- Makes a toy robot's arm click from pose to pose and stay there. The arm's weight makes about 5 mN m; a child's hand must turn it easily, in steps of 20 degrees or finer.
- Datum: the shoulder axis and the shaft's inner end face.
- Shaft: 8 mm, with two flats 5.6 apart over its last 3.0 mm. A 2.2 mm screw with a 4.2 mm head enters its end.
- The shaft's bearing ends 3.3 outward of the datum.
- A springy strip crosses 45 degrees above the horizontal, from 1.1 outward to 3.4 inward. Its free nose rests 6.65 from the axis, its leaf 8.45. Its slots are open on the inward side.
- This part is pushed on outward, after the strip.
- At rest the flats are 2.5 degrees off upright, the left arm lower and the right one higher.
- 120,000 a year, the same piece on both sides.

Twenty-four teeth give steps of 15 degrees. They are 0.6 mm deep with tips at 7.6 mm radius, so their gaps lie at 7.0. The free nose would rest at 6.65, which leaves 0.35 mm of preload in every gap, before play. I use moulded acetal, because it slides well and wears little under a clicking nose.

Pushed straight on, the teeth would hit the side of the nose. So the last 1.8 mm tapers to 6.3 mm radius, which passes under the nose and lifts it.

Nothing else keeps the strip in its open slots, so the inner end carries a flange 17.4 mm across that covers the nose and the edge of the leaf.

A socket 3 mm deep fits the shaft's flats. The screw's head is sunk in the other end and clamps a 1.5 mm web against the shaft. The gaps are set 2.5 degrees off the flats, which gives both arms their resting angle from one piece.

The part in build123d (millimetres):

```python
"""Detent wheel. Keyed on the shoulder shaft; x = 0 is the wheel's inner face, 4.8 inward of the shaft's end face, and x points outward.

A tooth gap lies ARM_DROP beside the line of its flats. DETENT_X and DETENT_WEB_X are measured from the robot's middle.
"""

import math
from build123d import *

THIN_WALL = 1.5
RIB = 1.3
DRAFT = 1.0
CLEAR_D = 2.4
ARM_DROP = 2.5
SHOULDER_SHAFT_D = 8
SHOULDER_FLATS = 5.6
DETENT_TEETH = 24
DETENT_R = 7.6
DETENT_DEPTH = 0.6
DETENT_X = (13.9, 21.7)
DETENT_WEB_X = 17.2  # where the shoulder screw bears
DETENT_LEAD = (1.8, 1.3)  # a cone on the teeth lifts the strip as the wheel is pushed on: its length and its rise
STRIP_R = 9.0


def peg(at, d, x0, x1, draft=DRAFT):
    """A round boss or hole along x at (y, z), d across at x0, narrowing toward x1 by the draft."""
    plane = Plane((x0, *at[:2]), x_dir=(0, 0.6, 0.8), z_dir=(math.copysign(1, x1 - x0), 0, 0))
    if not draft:
        return Solid.make_cylinder(d / 2, abs(x1 - x0), plane)
    return Solid.make_cone(d / 2, d / 2 - abs(x1 - x0) * math.tan(math.radians(draft)), abs(x1 - x0), plane)


def polar(at, radius, angle):
    """The (y, z) that lies radius from at, angle above +y."""
    return at[0] + radius * math.cos(math.radians(angle)), at[1] + radius * math.sin(math.radians(angle))


def turned(profile, at):
    """A profile of (x, radius) revolved about the line along x through (y, z)."""
    return Solid.revolve(Face(Wire.make_polygon([(x, at[0] + 0.6 * r, at[1] + 0.8 * r) for x, r in profile])), 360, Axis((0, *at), (1, 0, 0)))


length, web, pitch = DETENT_X[1] - DETENT_X[0], DETENT_WEB_X - DETENT_X[0], 360 / DETENT_TEETH
with BuildPart() as wheel:
    add(peg((0, 0), 2 * STRIP_R - 0.6, 0, RIB, 0))  # keeps the strip in its slots
    with BuildSketch(Plane.YZ):
        Polygon(*[polar((0, 0), DETENT_R - DETENT_DEPTH * (1 - k % 2), k * pitch / 2 - ARM_DROP) for k in range(2 * DETENT_TEETH)], align=None)
    extrude(amount=length)
    lead, rise = DETENT_LEAD
    add(turned([(length - 2 * lead, DETENT_R + rise), (length + lead, DETENT_R - 2 * rise), (length + lead, DETENT_R + rise)], (0, 0)), mode=Mode.SUBTRACT)
    with BuildSketch(Plane.YZ.offset(length)):
        Circle(SHOULDER_SHAFT_D / 2 + 0.05)
        Rectangle(SHOULDER_FLATS + 0.1, 20, mode=Mode.INTERSECT)
    extrude(amount=web + THIN_WALL - length, mode=Mode.SUBTRACT)
    chamfer(wheel.faces().filter_by(Plane.YZ).sort_by(Axis.X)[-1].inner_wires()[0].edges(), 0.4)
    add([peg((0, 0), CLEAR_D, -1, length, 0), peg((0, 0), SHOULDER_SHAFT_D, -1, web)], mode=Mode.SUBTRACT)

result = wheel.part
```
